A screw-driven slide needs the moving piece that joins rail blocks, ball nut and payload plate. 120 a year.

Datum: underside of the slide's base, on the screw's centre line; x from the middle of the payload screws.
- Two rail blocks, 32 mm wide and 59 mm long, tops at z 22, at x -10 and -70; four M3 threads each, 4 mm deep, 25 x 25 mm.
- Ball nut: 24 mm body, 30 mm long, axis z 36, flange against x +40, four M4 on a 32 mm circle, 30° above and below level; 12 mm screw.
- Base walls: 55 mm apart, up to z 34.
- A fixed cover strip, 46 mm wide, z 52 to 54, passes through lengthwise.
- Payload plate at z 58: M5 at (±21.5, ±30), 4 mm dowels at (0, ±30).
- Sensors at y 21.5, tops at z 16, need a steel target 1 mm above.
- Load: 360 N along x; in a jam 140 N m pitch or 95 N m yaw.

The nut bore, block seats and payload face must be true to each other, so this is one block of 6061, milled. At 120 a year no casting tool pays.

The body is 52 mm wide, 1.5 mm clear of each base wall. Above the walls it widens to 72 mm and ends in two lands, 12 mm wide, at z 58. Between them the top is cut to z 50, so the cover strip passes with 2 mm below it and 1 mm at each side.

The length of 140 mm covers both blocks. A pitch of 140 N m over their 60 mm spacing pulls 2.3 kN on one block, 580 N on each M3 screw. A shoulder 2.5 mm deep aligns the blocks. It stops sideways slip in one direction only, so after a hard jam the alignment needs checking.

An M5 thread in the underside takes a cap screw, whose head is the sensors' target.

CAD program (FreeCAD, mm):

```python
"""Carriage. Sits on the rail's blocks, with a shoulder against their datum side, and holds the ball nut; its two lands reach past the cover strip. Two slides, Y and Z, share this part; the values and features for X belong to a third slide's carriage."""

import math
import FreeCAD as App
import Part
from FreeCAD import Vector

UP = Vector(0, 0, 1)
DOWN = Vector(0, 0, -1)
RIGHT = Vector(1, 0, 0)
FRONT = Vector(0, -1, 0)
BACK = Vector(0, 1, 0)
SIDES = (-1, 1)
PITCH = {3: 0.5, 4: 0.7, 5: 0.8, 8: 1.25}
CLEAR = {3: 3.4, 4: 4.5, 5: 5.5}
COUNTERBORE = {3: 6.5, 4: 8, 5: 10}
DOWEL_D = 4
DOWEL_PRESS = DOWEL_D - 0.02
STROKE = {"Y": 270, "X": 420, "Z": 140}
BASE_W = 64
SEAT_Z = 6
ROW = 21.5


class Runner:
    def __init__(self, name, wide, long, body, top, gap, holes, screw, thread):
        self.name, self.wide, self.long, self.body, self.top = name, wide, long, body, top
        self.gap, self.holes, self.screw, self.thread = gap, holes, screw, thread


RUNNER_15 = Runner("Runner", 32, 59, 43, 16, 4, (25, 25), 3, 4)
RUNNER_20 = Runner("X runner", 44, 92.2, 65.2, 30, 4.6, (50, 32), 5, 6)
RUNNER = {"Y": RUNNER_15, "X": RUNNER_20, "Z": RUNNER_15}
RUNNER_TOP, RUNNER_SPAN, RUNNER_OFF, RUNNER_SCREW_L, DATUM_H = SEAT_Z + RUNNER_15.top, 60, -10, 25, 2.5
RUNNERS_AT = {a: (-7,) if a == "X" else (RUNNER_OFF, RUNNER_OFF - RUNNER_SPAN) for a in STROKE}  # from the middle of the carriage's screws
TAIL = {"Y": RUNNER_SPAN, "X": 10, "Z": RUNNER_SPAN}  # what a carriage has beyond CARRIAGE_L, at the end away from the nut's flange
SCREW_D = 12
SCREW_Z = 36
NUT_D = 24
NUT_L = 30
NUT_PCD = 32
NUT_HOLES = [(NUT_PCD / 2 * math.cos(math.radians(a)), NUT_PCD / 2 * math.sin(math.radians(a))) for a in (30, 150, 210, 330)]
CARRIAGE_L, CARRIAGE_W, CARRIAGE_BODY, CARRIAGE_TOP, WING_Z, LAND_Z, LAND_W = 80, 72, 52, 50, 36, 58, 12
LAND_Y = (CARRIAGE_W - LAND_W) / 2
LAND_HOLES = [(s * ROW, k * LAND_Y) for s in SIDES for k in SIDES]
LAND_DOWELS = [(0, k * LAND_Y) for k in SIDES]
SIDE_HOLE_X, SIDE_HOLE_Z = 11, 44
SENSOR_W = 8
FLAG_Y = BASE_W / 2 + SENSOR_W + 1


def grid(wide, high):
    return [(s * wide / 2, k * high / 2) for s in SIDES for k in SIDES]


def runner_screws(axis):
    """Where a carriage is screwed to its blocks, and how high the screws' heads sit."""
    return [(at + x, y) for at in RUNNERS_AT[axis] for x, y in grid(*RUNNER[axis].holes)], RUNNER_TOP + RUNNER_SCREW_L + 1 - RUNNER[axis].thread


def block(x, y, z):
    """A box between two values on each axis."""
    return Part.makeBox(x[1] - x[0], y[1] - y[0], z[1] - z[0], Vector(x[0], y[0], z[0]))


def holes(shape, points, axis, d, depth):
    """Holes that enter faces which look along the axis."""
    return shape.cut([Part.makeCylinder(d / 2, depth, Vector(*p), axis * -1) for p in points])


def tapped(shape, points, axis, d, depth):
    """Blind threads, drilled three and a half pitches deeper."""
    shape = holes(shape, points, axis, d, depth)
    return holes(shape, points, axis, d - PITCH[d], depth + 3.5 * PITCH[d])


def lead_in(shape, points, axis, d, size=0.5):
    """Chamfers the mouths of bores."""
    return shape.cut([Part.makeCone(d / 2 + size, d / 2, size, Vector(*p), axis * -1) for p in points])


def counterbored(shape, points, axis, d, sink, depth):
    shape = holes(shape, points, axis, CLEAR[d], depth)
    return holes(shape, points, axis, COUNTERBORE[d], sink)


def along_x(section, x0, x1):
    """Extrudes a (y, z) section."""
    points = [Vector(x0, y, z) for y, z in section]
    return Part.Face(Part.makePolygon(points + points[:1])).extrude(Vector(x1 - x0, 0, 0))


axis = "Y"

half, body, wing, runner = CARRIAGE_L / 2, CARRIAGE_BODY / 2, CARRIAGE_W / 2, RUNNER[axis]
ends, (screws, heads) = (-half - TAIL[axis], half), runner_screws(axis)
side = [(body, RUNNER_TOP), (body, WING_Z), (wing, WING_Z), (wing, LAND_Z), (wing - LAND_W, LAND_Z), (wing - LAND_W, CARRIAGE_TOP)]

carriage = along_x(side + [(-y, z) for y, z in side[::-1]], *ends)
carriage = carriage.fuse(block(ends, (-body, -runner.wide / 2), (RUNNER_TOP - DATUM_H, RUNNER_TOP))).removeSplitter()
if axis == "X":
    carriage = carriage.fuse(block(ends, (wing, FLAG_Y), (WING_Z, LAND_Z))).removeSplitter()
    for y, way in ((-wing, FRONT), (FLAG_Y, BACK)):  # side threads of the X carriage only
        carriage = tapped(carriage, [(s * SIDE_HOLE_X, y, SIDE_HOLE_Z) for s in SIDES], way, 3, 8)
else:
    carriage = tapped(carriage, [(0, ROW, RUNNER_TOP)], DOWN, 5, 13.5)  # sensor dog
carriage = holes(carriage, [(half, 0, SCREW_Z)], RIGHT, SCREW_D + 2, CARRIAGE_L + TAIL[axis])
carriage = holes(carriage, [(half, 0, SCREW_Z)], RIGHT, NUT_D, NUT_L + 1)
carriage = lead_in(carriage, [(half, 0, SCREW_Z)], RIGHT, NUT_D)
carriage = tapped(carriage, [(half, y, SCREW_Z + z) for y, z in NUT_HOLES], RIGHT, 4, 12)
carriage = counterbored(carriage, [(x, y, CARRIAGE_TOP) for x, y in screws], UP, runner.screw, CARRIAGE_TOP - heads, CARRIAGE_TOP - RUNNER_TOP)
carriage = tapped(carriage, [(x, y, LAND_Z) for x, y in LAND_HOLES], UP, 5, 12)
carriage = holes(carriage, [(x, y, LAND_Z) for x, y in LAND_DOWELS], UP, DOWEL_PRESS, LAND_Z - WING_Z)
carriage = lead_in(carriage, [(x, y, LAND_Z) for x, y in LAND_DOWELS], UP, DOWEL_PRESS, 0.3)

result = carriage
Part.show(result)
```
